- Holds a gimbal drive on two parallel tubes, and must slide along them for balancing, then lock.
- Datum: midway between the tubes, in the plane of their axes; y along them, z toward the drive.
- Tubes: 25 mm in diameter, at x = ±43. A matching cap closes from below.
- Drive: 60 mm round, with four M3 threads on a 55 mm circle; its screws come from the tube side. Wires leave its back on the line y = 0, within 18 mm of the axis.
- Battery brackets bolt to the ends at x = ±64, by M3 screws at (y, z) = (9, 7.3) and (−9, 11.7).
- Worst loads, from a landing on one foot: 65 N m tipping along the tubes, 80 N m across them. In flight, 170 N along the tubes.
- 120 a year.

The saddle must grip two tubes and present one flat face, so it is milled from 6061: a block of 128 × 30 mm, with the drive's face 17 mm above the tube axes. That leaves 4.5 mm over the tubes.

Its underside stops 0.3 mm short of the split, so the bolts squeeze the tubes before the halves can meet. An M5 bolt inside each tube, at x = ±23.5, and an M4 outside it, at x = ±60 and threaded 9 mm deep, pull 3.5 kN each (3.5 N m on the M5, 2.8 N m on the M4), 14 kN in all. Over a 30 mm grip the clamp starts to open at 14,000 × 0.030 / 6 = 70 N m, just above the 65 N m of the worst landing. Across the tubes, 80 N m is only 0.9 kN on each.

The M5 bolts alone would need 7 kN each, 19.5 mm inside the tubes, and would bend the block with 7,000 × 0.0195 = 137 N m. Beside the wire opening only two 4 mm strips and the flange resist this, with a section modulus of about 500 mm³. That would make 270 MPa, where 6061-T6 yields at about 275, and leave nothing for a landing. With the outer bolts the bending falls to 3,500 × (0.0195 − 0.017) = 9 N m. A landing across the tubes adds up to 40 N m, which makes about 100 MPa.

The outer bolts also draw the 4.5 mm over each tube round it like a strap, with 3.5 kN of tension and 3,500 × (0.017 − 0.01475) = 8 N m. That is about 100 MPa too, nearly doubled at one end of the grip by the worst landing. The cap's designer is asked for the same 4.5 mm under the tubes, and for ears 8 mm thick that reach x = ±64, drilled 4.5 mm at x = ±60 for M4 × 16 screws.

A 4 mm flange, 62 mm across, spreads beyond the block under the drive, so its four screws can be reached beside the block. A 38 × 22 mm opening passes the wires. The end threads are 7 mm deep and stop short of the tube seats.

The part in FreeCAD (millimetres):

```python
"""Saddle. Carries a drive on the twin tubes, along which it slides to balance the gimbal."""

import math
import FreeCAD as App
import Part
from FreeCAD import Vector

GAP = 0.3  # each half of a tube clamp stands this far off the split
TUBE_D = 25
TWIN_X = 43
DRIVE_D = 60
DRIVE_PCD = 55
SADDLE = (128, 30, 17)
SADDLE_SCREW = 23.5
OUTER_SCREW = 60  # outside the tubes, so that the clamp's pull hardly bends the block
PACK_NOSE_UP = 14
PACK_SCREW_Y = 9
PACK_SCREW_Z = 9.5
PITCH = {2.5: 0.45, 3: 0.5, 4: 0.7, 5: 0.8, 6: 1}
CLEAR = {2.5: 2.9, 3: 3.4, 4: 4.5, 5: 5.5}
X = Vector(1, 0, 0)
Y = Vector(0, 1, 0)
Z = Vector(0, 0, 1)
BOTH = (1, -1)


def polar(radius, angle):
    return radius * math.cos(math.radians(angle)), radius * math.sin(math.radians(angle))


def circle_of(diameter, count=4, start=45):
    return [polar(diameter / 2, start + 360 * k / count) for k in range(count)]


def level(spots, z):
    return [(x, y, z) for x, y in spots]


def block(length, width, bottom, top):
    return Part.makeBox(length, width, top - bottom, Vector(-length / 2, -width / 2, bottom))


def upright_edges(shape):
    return [e for e in shape.Edges if e.BoundBox.ZLength > 1]


def rounded_block(length, width, bottom, top, radius):
    box = block(length, width, bottom, top)
    return box.makeFillet(radius, upright_edges(box))


def drill(piece, spots, way, d, depth):
    for s in spots:
        piece = piece.cut(Part.makeCylinder(d / 2, depth, Vector(*s), way))
    return piece


def tap(piece, spots, way, size, depth):
    core, deep = size - PITCH[size], depth + 2 * PITCH[size]
    for s in spots:
        start = Vector(*s)
        thread = Part.makeCylinder(size / 2, depth, start, way)
        end = Part.makeCylinder(core / 2, deep - depth, start + way * depth, way)
        tip = Part.makeCone(core / 2, 0, 0.3 * core, start + way * deep, way)
        piece = piece.cut(thread.multiFuse([end, tip]))
    return piece


def tube_seats(piece, spots, d):
    for x, z in spots:
        piece = piece.cut(Part.makeCylinder(d / 2, 200, Vector(x, -100, z), Y))
    return piece


PACK_SCREWS = [(s * PACK_SCREW_Y, PACK_SCREW_Z - s * PACK_SCREW_Y * math.tan(math.radians(PACK_NOSE_UP))) for s in BOTH]

length, width, height = SADDLE
piece = rounded_block(length, width, GAP, height, 2)

plan = Part.makeCylinder(DRIVE_D / 2 + 1, 4, Vector(0, 0, height - 4))
plan = plan.fuse(block(length - 10, width, height - 4, height)).removeSplitter()
plan = plan.makeFillet(5.5, [e for e in upright_edges(plan) if abs(e.CenterOfMass.x) < DRIVE_D / 2])
piece = piece.fuse(plan).removeSplitter()

piece = piece.cut(rounded_block(38, 22, 0, height, 5.5))
piece = tube_seats(piece, [(s * TWIN_X, 0) for s in BOTH], TUBE_D)
piece = drill(piece, level(circle_of(DRIVE_PCD), height), -Z, CLEAR[3], 4)
piece = tap(piece, [(s * SADDLE_SCREW, 0, GAP) for s in BOTH], Z, 5, 11)
piece = tap(piece, [(s * OUTER_SCREW, 0, GAP) for s in BOTH], Z, 4, 9)
for s in BOTH:
    piece = tap(piece, [(s * length / 2, y, z) for y, z in PACK_SCREWS], X * -s, 3, 7)

result = piece.removeSplitter()
Part.show(result)
```
